After each cut, something has to push the two grips of a hose cutter apart; please design it.

Datum is the pivot, x to the tail, y up, tool latched, in mm. Both grips are channels that face each other. The lower one is fixed, 12.8 wide at its floor, which passes (59.5, -19.5) and rises 11° to the tail. Its far wall has a hole at (40.3, -9.1), from 7 to 11 off mid-width, which narrows from 3.2 at the outside to 2.6 at the inside. The upper grip swings up 52° about the pivot. Its greased roof runs from (51, 15.3) through (88, 19.7) to (138, 30), and the channel there is about 12 wide. Keep clear of a 3 mm cross pin at (61, 11.5).

We want at least 5 N at the tails, 145 from the pivot, when latched, and some push left at full opening. It gets wet, and should last 50,000 strokes. One per tool, 20,000 tools a year.

The swing is large and the room is long and narrow, which suits a torsion spring with two legs, coiled from spring steel wire, then phosphated and oiled against damp.

The wire is 1.7 mm. The coil has 5.9 turns of 14 mm mean diameter and is 12.0 mm wide, so it lies on the lower channel's floor without an arbor. Its rate is about 5.4 N·mm per degree. Wound 87 degrees when latched, it gives 470 N·mm, which at 78 mm is 6 N on the roof and about 5.6 N at the tails. The stress is near 1,070 MPa, about half of the wire's strength; its life is to be tested.

The short leg's end is bent aside into the wall's hole. The long leg rises at 56 degrees, then bends 39 degrees to run below the roof, passing under the cross pin. Its tip is turned down, so that a smooth bend slides on the roof instead of a cut end.

CAD program (FreeCAD, mm):

```python
"""Opening spring, drawn as latched, not as coiled.

Free, the coil is unwound by 87 degrees, to 5.6 turns of 14.6 mean diameter, and the knee bends 30 degrees, not 39.
"""

import math

import FreeCAD as App
import Part
from FreeCAD import Vector

SPRING_WIRE, LEG_SLANT = 1.7, 56
COIL_R = 7
COIL_PITCH = 1.75
COILS = 6
SHORT_LEG, SHORT_SLANT, PEG, PEG_R = 18, 14, 5.3, 2.6  # its end is bent aside, into the far wall
RISE, KNEE, LONG_LEG, SKID, SKID_END, LEG_R = 15.5, 39, 68, 45, 1, 6  # the skid bears on the upper channel's roof
LEG_ROLL = 2  # leans the long leg away from the channel's wall
COIL_ANGLE = 360 * COILS + SHORT_SLANT - LEG_SLANT
COIL_LENGTH = COIL_PITCH * COIL_ANGLE / 360

knee, skid = math.radians(KNEE), math.radians(KNEE + SKID)

X, Z = Vector(1, 0, 0), Vector(0, 0, 1)
start = Vector(0, COIL_R, 0)
profile = Part.Wire(Part.Circle(start, X, SPRING_WIRE / 2).toShape())

# Short leg and coil, both from the coil's lower end
peg_centre = start + Vector(PEG_R - SHORT_LEG, 0, -PEG_R)
peg_start = peg_centre + Vector(0, 0, PEG_R)
peg_middle = peg_centre + Vector(-math.sqrt(0.5), 0, math.sqrt(0.5)) * PEG_R
peg_end = peg_centre + Vector(-PEG_R, 0, 0)
short_path = Part.Wire([
    Part.LineSegment(start, peg_start).toShape(),
    Part.Arc(peg_start, peg_middle, peg_end).toShape(),
    Part.LineSegment(peg_end, start + Vector(-SHORT_LEG, 0, -PEG)).toShape(),
])
short_leg = short_path.makePipeShell([profile], True, False)

helix = Part.makeHelix(COIL_PITCH, COIL_LENGTH, COIL_R, 0, True)
helix.rotate(Vector(0, 0, 0), Z, 90)
coil = helix.makePipeShell([profile], True, True)


# Long leg, from the coil's upper end
def on_bend(angle):
    """Point of a leg's bend, from the bend's centre."""
    return Vector(math.sin(angle), math.cos(angle), 0) * LEG_R


knee_start = start + Vector(RISE, 0, 0)
knee_centre = knee_start - on_bend(0)
knee_end = knee_centre + on_bend(knee)
skid_start = knee_end + Vector(math.cos(knee), -math.sin(knee), 0) * LONG_LEG  # latched, it bows 1.5 mm
skid_centre = skid_start - on_bend(knee)
skid_end = skid_centre + on_bend(skid)
leg_end = skid_end + Vector(math.cos(skid), -math.sin(skid), 0) * SKID_END
long_path = Part.Wire([
    Part.LineSegment(start, knee_start).toShape(),
    Part.Arc(knee_start, knee_centre + on_bend(knee / 2), knee_end).toShape(),
    Part.LineSegment(knee_end, skid_start).toShape(),
    Part.Arc(skid_start, skid_centre + on_bend((knee + skid) / 2), skid_end).toShape(),
    Part.LineSegment(skid_end, leg_end).toShape(),
])
long_path.rotate(start, X, LEG_ROLL)
long_leg = long_path.makePipeShell([profile], True, False)
long_leg.rotate(Vector(0, 0, 0), Z, LEG_SLANT)
long_leg.translate(Vector(0, 0, COIL_LENGTH / 2))

# The spring, about the middle of the coil
result = short_leg.fuse(coil)
result.rotate(Vector(0, 0, 0), Z, SHORT_SLANT)
result.translate(Vector(0, 0, -COIL_LENGTH / 2))
result = result.fuse(long_leg).removeSplitter()
Part.show(result)
```
